A 5 W computer with an interface board stacked on it hangs under a robot's deck and needs a cover against knocks. z is 0 at the deck and runs down; x and y start at the middle of the carrier plate, which is 101 x 64 and reaches z 3.

- The interface board's outer face is at z 22.1, with parts 4.3 high. Its M2.5 holes, at x -36.5 and 21.5, y ±24.5, lie over threaded standoffs that begin at z 20.5.
- Sockets at the +x end start at z 9.5: 13.5 wide and 15.5 high at y -19 and -1; 16 wide and 13.5 high at y 17.75. The first two are stacks of USB-A sockets, the third takes a network cable; all end at x 47.5.
- Supply plug, 11 x 6, on the -y side at x -28.8, z 11.1.
- Signal cable, 3 thick, on the +y side at x -10, z 24.3.
- Memory card at the -x end, y 0, z 7.3, drawn by finger.
- A caster swings below: stay above z 55.
- 200 a year.

The cover has openings on five faces. Sintered PA12 makes them all in one piece with no tool, which suits 200 a year.

It is a box with 2 mm walls, 101 x 64 mm like the carrier, and ends at z 36. Four pillars, 8.6 mm across, stand on the interface board at its holes, so the screws that hold the cover also hold that board to its standoffs. Deep counterbores leave a 2 mm floor under each head, and short M2.5 screws reach the thread. The skirt stops 0.6 mm short of the carrier, so the pillars always seat first.

The supply plug and the signal cable get notches open toward the deck. The cover therefore comes off without unplugging them. The network socket has a window with 0.5 mm to spare all round. For the USB plugs that is too narrow: the sockets end 3 mm inside the cover's outer face, and a plug's grip, up to 16 mm wide, would stop against a 14.5 mm window before the plug is home. Two windows of 17 mm would leave a strip of only 1 mm between them, so both USB stacks share one window, from y -27.5 to 7.5 and from z 9 to 27. Between it and the network window stands 1.75 mm of wall. A notch 22 mm wide lets a finger reach the card.

Nine slots, 32 x 3 mm, in the bottom let air through for the computer's 5 W.

CAD program (build123d, mm):

```python
"""Computer cover. Its four pillars stand on the CAN board; the skirt stops just short of the carrier."""

from build123d import *

CLEAR = {2.2: 2.4, 2.5: 2.9, 3: 3.4, 4: 4.5, 5: 5.5}  # clearance holes for screws
CASE_L = 101
CASE_W = 64
CASE_H = 36
CASE_WALL = 2
CASE_CORNER = 2
CARRIER_T, SKIRT_GAP, PI_SPACER, PI_T, HAT_SPACER, HAT_T = 3, 0.6, 5, 1.5, 11, 1.6
PI_L = 85
PI_X = 2.5
PI_HOLES = [(PI_X - PI_L / 2 + 3.5 + x, y) for x in (0, 58) for y in (-24.5, 24.5)]  # M2.5 on 58 x 49
CARD_NOTCH = (22, 16)
LOW = (Align.CENTER, Align.CENTER, Align.MIN)
HIGH = (Align.CENTER, Align.CENTER, Align.MAX)
SOCKET_W = 4.3
PI_Z = CARRIER_T + PI_SPACER
HAT_Z = PI_Z + PI_T + HAT_SPACER
PILLAR_Z, PILLAR_FLOOR = HAT_Z + HAT_T, 2
PI_END = PI_X - PI_L / 2
USB_X, USB_Z = PI_END + 11.2, PI_Z + PI_T + 1.6
CAN_X = PI_END + 30
CAN_Z = PILLAR_Z + SOCKET_W / 2
WINDOWS = [(-10, 35, 18), (17.75, 17, 14.5)]  # y, width, height: one that lets in the grips of all USB plugs, and one for the network socket

skirt, floor = CARRIER_T + SKIRT_GAP, CASE_H - CASE_WALL
with BuildPart() as cover:
    with BuildSketch(Plane.XY.offset(skirt)):
        RectangleRounded(CASE_L, CASE_W, CASE_CORNER)
    extrude(amount=CASE_H - skirt)
    with BuildSketch(Plane.XY.offset(skirt)):
        RectangleRounded(CASE_L - 2 * CASE_WALL, CASE_W - 2 * CASE_WALL, 0.5)
    extrude(amount=floor - skirt, mode=Mode.SUBTRACT)
    with Locations(*[(x, y, PILLAR_Z) for x, y in PI_HOLES]):
        Cylinder(4.3, floor - PILLAR_Z, align=LOW)
    with Locations(*[(x, y, CASE_H) for x, y in PI_HOLES]):
        CounterBoreHole(CLEAR[2.5] / 2, 2.9, CASE_H - PILLAR_Z - PILLAR_FLOOR)
    with BuildSketch(Plane.XY.offset(floor)):
        with GridLocations(7, 0, 9, 1):
            SlotOverall(32, 3, rotation=90)
    extrude(amount=CASE_WALL, mode=Mode.SUBTRACT)
    for y, wide, high in WINDOWS:
        with Locations((CASE_L / 2, y, PI_Z + PI_T - 0.5)):
            Box(3 * CASE_WALL, wide, high, align=LOW, mode=Mode.SUBTRACT)
    for x, y, wide, top in ((USB_X, -CASE_W / 2, 13, USB_Z + 4), (CAN_X, CASE_W / 2, 6, CAN_Z + 3)):
        with Locations((x, y, top)):
            Box(wide, 3 * CASE_WALL, top, align=HIGH, mode=Mode.SUBTRACT)  # open notches for the supply plug and the CAN cable
    with Locations((-CASE_L / 2, 0)):
        Box(3 * CASE_WALL, *CARD_NOTCH, align=LOW, mode=Mode.SUBTRACT)  # lets a finger draw the memory card

result = cover.part
```
